- Closes the electronics box of an outdoor robot, IP54, and comes off for service.
- The box has a flat rim, 340 × 290 mm outside with 20 mm corners, round an opening of 294 × 244.
- Ten blind M4 standoffs rise 7.7 mm from the rim. From its centre they stand at (0, ±135), (±110, ±135) and (±160, ±55).
- On the rim lies a foam gasket, 12 mm thick when free, as wide as the rim. The standoffs set how far it is squeezed.
- Nothing is mounted on the lid and nobody stands on it.
- Damp air, some drips, 25 a year.

Because the standoffs stop the lid at 7.7 mm, the foam is squeezed by 4.3 mm whatever the screws' torque. That much squeeze forgives a lid that bows a little between screws at most 110 mm apart. So the lid can be a plain flat sheet of 1.52 mm 5052, with no folded edge and no stiffening beads.

It has the rim's outline, 340 × 290 with 20 mm corners, and so covers the gasket to its edge. Ten 4.5 mm holes leave 0.25 mm of play round each M4 screw, which takes up the scatter of the pressed-in standoffs. Since these are blind, the holes open no way into the box and need no seals of their own. It is laser-cut and powder coated against the damp.

The part in CadQuery (millimetres):

```python
"""Box lid."""

import cadquery as cq

LEFT, RIGHT = 1, -1
SIDES = {"left": LEFT, "right": RIGHT}
THIN = 1.52
CLEAR = {2.5: 2.9, 3: 3.4, 4: 4.5, 5: 5.5, 6: 6.6, 8: 9, 12: 12.5}
BOX = (300, 250, 88)
BOX_FLANGE = 20
BOX_SCREWS = [(x, end * 135) for x in (-110, 0, 110) for end in (-1, 1)] + [(side * 160, y) for side in SIDES.values() for y in (-55, 55)]

thickness = THIN
hole = CLEAR[4]

result = (
    cq.Workplane("XY")
    .rect(BOX[0] + 2 * BOX_FLANGE, BOX[1] + 2 * BOX_FLANGE)
    .extrude(thickness)
    .edges("|Z")
    .fillet(BOX_FLANGE)
    .faces(">Z")
    .workplane(origin=(0, 0, thickness))
    .pushPoints(BOX_SCREWS)
    .hole(hole)
)
```
